- The last gear of a small cart drive: it turns the wheel's shaft.
- Datum: the shaft's shoulder at the gear's front.
- Shaft seat: 17.03 mm, 10 mm long, with a 5 x 5 x 8 key that stands 2 mm out.
- Mating pinion: 14 teeth, module 1, 15.74° right hand, shift +0.3, at 40 mm centres, from -0.7 to 11 mm. The ratio is 4.5.
- Another gear turns behind, from 11 mm.
- Fitted to its shaft, the gear must pass a 68.6 mm hole.
- It has to come off again when the bearings in front are changed; nothing can grip its front face.
- 22 N m at peak, both ways, 167 rpm, greased.
- 2,000 wanted each year.

The ratio sets 63 teeth, left hand. With a shift of -0.3 to match the pinion's, the gear is 66.9 mm across its tips and passes the 68.6 mm hole. It is 10 mm wide, as long as its seat, and 1 mm clear of the gear behind.

At 22 N m the teeth carry 22,000/32.7 = 672 N. With a form factor near 0.4 that is about 170 MPa at the root, modest for case-hardened 16MnCr5. The blank is turned, broached, tapped and hobbed, then hardened, and the bore ground.

The short key alone would be overloaded: its straight flank, only 3 x 2 mm, would bear about 400 MPa. The 0.03 mm press fit carries the torque, about 75 N m at a friction of 0.12, and the key is the safeguard.

A fit that tight needs a way off, so two M5 threads, 20 mm either side of the axis, take a puller from the open face.

CAD program (CadQuery, mm):

```python
"""Output gear. z runs along the shaft to the rear; the shoulder at the gear's front is at z = 63.5."""

import math
import cadquery as cq

BACKLASH = 0.05
SHIFT = 0.3
SEAT_D = 17.0
SHORT_KEY = (5.0, 5.0, 8.0, 3.0)
CENTRES = 40.0  # between the axes of gear and pinion
OUT_MODULE, OUT_TEETH, LAY_TEETH = 1.0, 63, 14
OUT_HELIX = math.degrees(math.acos(OUT_MODULE * (OUT_TEETH + LAY_TEETH) / 2 / CENTRES))
OUT_Z = (63.5, 73.5)
PULLER_R = 20.0  # two M5 in the output gear


def polar(r, angle):
    return (r * math.cos(math.radians(angle)), r * math.sin(math.radians(angle)))


def tip_radius(module, teeth, helix, shift=0.0):
    return module * (teeth / 2 / math.cos(math.radians(helix)) + 1 + shift)


def lead(module, teeth, helix):
    """How far a tooth advances in one turn; negative for a left hand."""
    return math.pi * module * teeth / math.sin(math.radians(helix))


def toothed(module, teeth, helix, shift, span, mesh_z, backlash=BACKLASH):
    """An involute helical rim over span, with a tooth on +x at mesh_z."""
    slant = math.cos(math.radians(helix))
    pressure = math.atan(math.tan(math.radians(20)) / slant)
    pitch_r, tip = module * teeth / 2 / slant, tip_radius(module, teeth, helix, shift)
    base, root = pitch_r * math.cos(pressure), tip - 2.25 * module
    involute = lambda a: math.tan(a) - a
    at_base = (math.pi / 2 + 2 * shift * math.tan(math.radians(20))) / teeth - backlash / 2 / pitch_r + involute(pressure)
    half = lambda r: math.degrees(at_base - involute(math.acos(min(base / r, 1))))
    radii = [root + (tip - root) * k / 5 for k in range(6)]
    twist = 360 / lead(module, teeth, helix)
    face = cq.Workplane("XY", origin=(0, 0, span[0]))
    for k in range(teeth):
        a = 360 * k / teeth + twist * (span[0] - mesh_z)
        face = (
            face.spline([polar(r, a - half(r)) for r in radii])
            .threePointArc(polar(tip, a), polar(tip, a + half(tip)))
            .spline([polar(r, a + half(r)) for r in reversed(radii)])
            .threePointArc(polar(root, a + 180 / teeth), polar(root, a + 360 / teeth - half(root)))
        )
    width = span[1] - span[0]
    return face.close().twistExtrude(width, twist * width, combine=False)


def key_top(shaft_d, key):
    return shaft_d / 2 - key[3] + key[1] + 0.3


def keyway(shaft_d, key, span):
    """The slot through a hub, on +x."""
    return cq.Workplane("XY", origin=(0, 0, span[0] - 1)).box(
        key_top(shaft_d, key), key[0], span[1] - span[0] + 2, centered=(False, True, False)
    )


def chamfered_bore(bore, span):
    r = bore / 2
    return (
        cq.Workplane("XZ")
        .polyline([(0, span[0]), (r + 0.4, span[0]), (r, span[0] + 0.4), (r, span[1] - 0.4), (r + 0.4, span[1]), (0, span[1])])
        .close()
        .revolve(360, (0, 0), (0, 1))
    )


puller_holes = (
    cq.Workplane("XY", origin=(0, 0, OUT_Z[0]))
    .pushPoints([(0.0, s * PULLER_R) for s in (-1, 1)])
    .circle(2.5)
    .extrude(OUT_Z[1] - OUT_Z[0])
)

result = (
    toothed(OUT_MODULE, OUT_TEETH, -OUT_HELIX, -SHIFT, OUT_Z, sum(OUT_Z) / 2)
    .cut(chamfered_bore(SEAT_D, OUT_Z))
    .cut(keyway(SEAT_D, SHORT_KEY, OUT_Z))
    .cut(puller_holes)
)
```
